A pool cleaner's brush has two rollers, and each roller carries four rings in a row. This is the ring for the ends, two per roller, so 80,000 a year.

It slides onto a plastic core of 38 mm diameter with two opposite keys, 3 mm wide and 40.2 mm over both. The roller's axis runs 36.4 mm above the pool floor inside a tunnel of 40.2 mm radius. At the outer end of the ring's 23 mm length lies a flange, 41.6 mm across and 1.5 mm thick. At one end of the roller, a 6 mm square shaft and a screwdriver must also enter from opposite sides, within 9.5 mm of that end. The neighbouring ring has a 45 mm sleeve.

The roller turns at 100 rpm; this ring's share of the torque is about 0.1 N m. It must scrub tile and liner without scratching, in chlorinated water.

Soft fins scrub without scratching, so the ring is one piece of TPE: a 45 mm sleeve with sixteen fins. They reach 37.4 mm from the axis, 1 mm deeper than the pool floor, so the tips bend and wipe. They still clear the tunnel by 2.8 mm. Each fin is 2 mm thick at its root and 1.4 mm at its tip, with bevelled corners.

The bore has two grooves for the keys, which carry the torque; a soft sleeve alone would creep round. A 42 mm recess takes the flange.

A slot 6.45 mm wide runs across the outer 9.5 mm for shaft and screwdriver. All four rings have it, so one mould serves both ends of both rollers.

The fins stop 3 mm short of the neighbouring ring. The mould parts at their middle, and they thin from there to both sides.

CAD program (CadQuery, mm):

```python
"""Narrow brush ring."""

import math
import cadquery as cq

DRAFT = 1.0
LEAST_DRAFT = 0.6
SHAFT_SQUARE = 6
BRUSH_R, SLEEVE_R, FIN_ROWS = 37.4, 22.5, 16  # the soft fins sweep 1 below the pool floor, and 1.3 once the play in the cleaner's wheels is taken up
FIN_ROOT, FIN_TIP, FIN_GAP, FIN_CORNER = 2, 1.4, 6, 3
NARROW_RING = 23
WIDE_RING = 45
CORE_R = 19
CORE_KEY = 3
CORE_HUB_L = 9.5
FORK_W = SHAFT_SQUARE + 0.15
CORE_FLANGE_R, CORE_FLANGE_T = 20.8, 1.5  # a flange at each end of the roller; the four rings are shut in between the two


def lean(height, degrees=DRAFT):
    return abs(height) * math.tan(math.radians(degrees))


def double_cone(r, middle, length, draft):
    """A round of radius r at the middle, narrowing by the draft toward both ends."""
    return (
        cq.Workplane("XZ")
        .polyline([
            (0, 0),
            (r - lean(middle, draft), 0),
            (r, middle),
            (r - lean(length - middle, draft), length),
            (0, length),
        ])
        .close()
        .revolve(360, (0, 0, 0), (0, 1, 0))
    )


def keyed_round(middle, length, play, draft):
    """A seat on the brush core's outside."""
    width, height = 2 * CORE_R + 2.2 + play, CORE_KEY + play
    low, high = 2 * lean(middle, draft), 2 * lean(length - middle, draft)
    key = (
        cq.Workplane("XY")
        .rect(width - low, height - low)
        .workplane(offset=middle)
        .rect(width, height)
        .workplane(offset=length - middle)
        .rect(width - high, height - high)
        .loft(ruled=True)
    )
    return double_cone(CORE_R + play / 2, middle, length, draft).union(key)


def fin_section(z, short, inset):
    """The fin's outline at height z, drawn in by inset on every side."""
    root, tip = SLEEVE_R - 1, BRUSH_R - short
    slope = (FIN_ROOT - FIN_TIP) / 2 / (tip - root)

    def half_width(x):
        return FIN_ROOT / 2 - slope * (x - root) - inset * math.hypot(1, slope)

    a, b = root + inset, tip - inset
    return cq.Wire.makePolygon(
        [
            cq.Vector(a, half_width(a), z),
            cq.Vector(a, -half_width(a), z),
            cq.Vector(b, -half_width(b), z),
            cq.Vector(b, half_width(b), z),
        ],
        close=True,
    )


# the fins of a narrow ring run on to the roller's end
start, end = 0.2, NARROW_RING - FIN_GAP / 2
middle = (start + end) / 2

sections = [
    fin_section(z, short, lean(z - middle, LEAST_DRAFT))
    for z, short in (
        (start, FIN_CORNER),
        (start + 1, 1),
        (start + FIN_CORNER, 0),
        (middle, 0),
        (end - FIN_CORNER, 0),
        (end - 1, 1),
        (end, FIN_CORNER),
    )
]
fin = cq.Workplane(obj=cq.Solid.makeLoft(sections, True))

ring = double_cone(SLEEVE_R, middle, NARROW_RING, LEAST_DRAFT)
for k in range(FIN_ROWS):
    ring = ring.union(fin.rotate((0, 0, 0), (0, 0, 1), (k + 0.5) * 360 / FIN_ROWS))
ring = ring.cut(keyed_round(middle, NARROW_RING, 0.2, -DRAFT * WIDE_RING / NARROW_RING))

flange_seat = cq.Workplane("XY").circle(CORE_FLANGE_R + 0.2).extrude(CORE_FLANGE_T + 0.1, taper=DRAFT)
# shaft and driver pass here
fork_slot = cq.Workplane("XY").rect(FORK_W + 0.3, 2 * SLEEVE_R + 1).extrude(CORE_HUB_L, taper=LEAST_DRAFT)

result = ring.cut(flange_seat).cut(fork_slot)
```
